A camera tray hangs from a tilt axis between two upright pieces, one at each end; this is that piece, 200 a year. Datum: the tilt axis and the piece's inner face, toward the camera. A 4 mm steel stub axle, 4.03 mm at its seat, is pressed in on the axis. The tray's top lies 52 mm below, 58 mm wide fore and aft, and its two M3 screws come up from underneath, 36 mm apart, 4 mm outward of the inner face. At one end of the tray a belt wheel bolts to the outer face with three M3 screws on an 8.5 mm radius, one of them straight down. At the tighter end a bearing starts 4.7 mm outward of the inner face, and the fixed frame round it reaches 27 mm from the axis below and at the sides, and runs on upward, 33 mm wide. The piece swings past both, 20° one way and 90° the other. A knock puts 35 N fore and aft on the tray. Aircraft part: save weight.

Near the axis there is 4.7 mm of room, yet the tray's screws need metal round an M3 thread. So the piece has two thicknesses and is milled from 6061-T6 plate: 4 mm at the top and 8 mm at the foot. The step lies 35 mm below the axis, so the thick part swings outside the frame's 27 mm.

The head is a 26 mm disc, enough to surround the three wheel screws. A 16 mm stem leads down. The knock bends it by at most 35 × 52 = 1,820 N mm, or 1,820 / 171 = 11 MPa.

The foot is 50 mm long and 12 high, so it sits squarely on the tray and takes 7.5 mm of thread from below. The axle's bore is 4 mm, 0.03 mm under the axle's seat, for the press fit. The wheel's holes are drilled in every piece, so one shape serves both ends.

The part in build123d (millimetres):

```python
"""Cheek. The tilt axis is z, pointing away from the camera; y is up."""

from build123d import *

CLEAR = {2: 2.2, 2.5: 2.7, 3: 3.4, 4: 4.5}  # clearance holes
PITCH = {2: 0.4, 2.5: 0.45, 3: 0.5, 4: 0.7, 5: 0.8, 6: 1, 6.35: 1.27}
TILT_BEARING = (4, 10, 4, 11.6, 0.8)
PULLEY_SCREW_R = 8.5
CHEEK_T = 4
CHEEK_HEAD = 13
CHEEK_STEM = 16
CHEEK_DROP, CHEEK_FOOT, CHEEK_SCREWS, CHEEK_THREAD = 52, (50, 12, 8), 36, 7.5
CHEEK_STEP = CHEEK_FOOT[1] + 5 - CHEEK_DROP  # where the foot thins to the stem
Y = Vector(0, 1, 0)


def half_section(points):
    """The half section of a round piece, as (radius, height) corners."""
    with BuildSketch(Plane.XZ) as section:
        Polygon(*points, align=None)
    return section.sketch


def tapped_hole(d, thread):
    """A blind tapped hole down from z = 0, with the drill's run-on and point."""
    core, deep = (d - PITCH[d]) / 2, thread + 3 * PITCH[d]
    with BuildPart() as hole:
        revolve(half_section([(0, 0), (0, -deep - 0.6 * core), (core, -deep), (core, -thread), (d / 2, -thread), (d / 2, 0)]))
    return hole.part


long, high, thick = CHEEK_FOOT
with BuildPart() as cheek:
    with BuildSketch() as shape:
        Circle(CHEEK_HEAD)
        Rectangle(CHEEK_STEM, CHEEK_DROP, align=(Align.CENTER, Align.MAX))
        with Locations((0, high / 2 - CHEEK_DROP)):
            Rectangle(long, high)
        fillet(shape.vertices().filter_by(lambda v: 1 - CHEEK_DROP < v.Y < -1), 5)
        Circle(TILT_BEARING[0] / 2, mode=Mode.SUBTRACT)
        with PolarLocations(PULLEY_SCREW_R, 3, -90):
            Circle(CLEAR[3] / 2, mode=Mode.SUBTRACT)
    extrude(amount=thick)
    with Locations((0, CHEEK_STEP, CHEEK_T)):
        Box(long, 2 * CHEEK_DROP, thick, align=(Align.CENTER, Align.MIN, Align.MIN), mode=Mode.SUBTRACT)
    with Locations(*[Plane((side * CHEEK_SCREWS / 2, -CHEEK_DROP, thick / 2), z_dir=-Y) for side in (1, -1)]):
        add(tapped_hole(3, CHEEK_THREAD), mode=Mode.SUBTRACT)

result = cheek.part
```
